Small pinion that carries the drive from a servo's first wheel to its second.

- Datum: top of the thrust boss beneath it. A fixed steel pin, 2 mm m6, runs up through it.
- First wheel: heights 0.2 to 1.4. Its hole is a 2.8 mm bore with spaces for 11 teeth of module 0.3, 3.18 across their tips.
- Second wheel: 49 teeth, module 0.3, 20°, shift -0.4, cut 0.05 mm thinner for backlash, heights 1.8 to 3.1, centre distance 9 mm. The reduction is 49 : 11.
- Another gear turns on the same pin from height 3.5.
- Torque 0.058 N m at stall; 4,100 rpm unloaded; greased.
- 200,000 a year.

The pinion must key into one wheel and drive another within 3.5 mm of height. One set of 11 teeth does both. It is hobbed over the full 3.3 mm, then turned down to 3.2 mm diameter over the lowest 1.3. Those short teeth press into the first wheel with 0.02 of grip; the 2 mm left at full height cover the second wheel's 1.3 mm face.

A shift of +0.4 removes the undercut that 11 teeth would otherwise have. The roots are 2.79 across and the bore 2.03, which leaves 0.38 mm of rim.

With so thin a rim and 0.058 / 0.00165 = 35 N at the teeth I use 42CrMo4 steel. It is left unhardened, so the reamed bore keeps its size. The bore is 0.03 over 2 mm. An m6 pin takes up to 0.008 of that, and the 0.02 or so of play left lets the pinion turn freely in grease.

The part in CadQuery (millimetres):

```python
"""First pinion. z = 0 is its underside, 0.1 above the thrust boss, whose top is at 26.4 in the levels below."""

from math import acos, cos, degrees, pi, radians, sin, tan
import cadquery as cq

PRESSURE_ANGLE = 20
SHIFT = 0.4


class Teeth:
    def __init__(self, module, count, shift):
        self.module = module
        self.count = count
        self.shift = shift

    @property
    def pitch_r(self):
        return self.module * self.count / 2

    @property
    def tip_r(self):
        return self.pitch_r + self.module * (1 + self.shift)

    @property
    def root_r(self):
        return self.tip_r - 2.25 * self.module


class Gear:
    """A pinion whose cut-down teeth are pressed into its wheel, which their broad lands centre. Levels are (from, to)."""

    def __init__(self, pinion, hub_z, pinion_z, spigot_d):
        self.pinion = pinion
        self.hub_z = hub_z
        self.pinion_z = pinion_z
        self.spigot_d = spigot_d


FIRST = Gear(Teeth(0.3, 11, SHIFT), (26.6, 27.8), (26.5, 29.8), 3.2)
PIN_D = 2
PIN_PLAY = 0.03
GEAR_BORE = PIN_D + PIN_PLAY


def polar(r, angle):
    return r * cos(radians(angle)), r * sin(radians(angle))


def tooth_outline(teeth):
    """Involute teeth, one of them centred on +x."""
    pressure, tip_r, root_r = radians(PRESSURE_ANGLE), teeth.tip_r, teeth.root_r
    base_r = teeth.pitch_r * cos(pressure)
    pitch = 360 / teeth.count

    def half(r):
        roll = acos(min(base_r / r, 1))
        thick = pi / 2 + 2 * teeth.shift * tan(pressure)
        return degrees(thick / teeth.count + tan(pressure) - pressure - tan(roll) + roll)

    radii = [base_r + (tip_r - base_r) * (k / 4) ** 1.5 for k in range(5)]
    foot = half(base_r)
    outline = cq.Workplane("XY").moveTo(*polar(root_r, -foot))
    for k in range(teeth.count):
        mid = k * pitch
        outline = (
            outline
            .lineTo(*polar(base_r, mid - foot))
            .spline([polar(r, mid - half(r)) for r in radii[1:]], includeCurrent=True)
            .threePointArc(polar(tip_r, mid), polar(tip_r, mid + half(tip_r)))
            .spline([polar(r, mid + half(r)) for r in radii[-2::-1]], includeCurrent=True)
            .lineTo(*polar(root_r, mid + foot))
            .threePointArc(polar(root_r, mid + pitch / 2), polar(root_r, mid + pitch - foot))
        )
    return outline.close()


def spigot_span(gear):
    """From and to, on the pinion, of the cut-down teeth: through the wheel's hub to the nearer end."""
    (low, high), (hub_low, hub_high) = gear.pinion_z, gear.hub_z
    return (0, hub_high - low) if hub_low - low < high - hub_high else (hub_low - low, high - low)


gear = FIRST

start, end = spigot_span(gear)
around_spigot = (
    cq.Workplane("XY", origin=(0, 0, start))
    .circle(gear.pinion.tip_r + 1)
    .circle(gear.spigot_d / 2)
    .extrude(end - start)
)
pinion = (
    tooth_outline(gear.pinion)
    .extrude(gear.pinion_z[1] - gear.pinion_z[0])
    .cut(around_spigot)
    .faces(">Z")
    .workplane(origin=(0, 0, 0))
    .hole(GEAR_BORE)
)

result = pinion
```
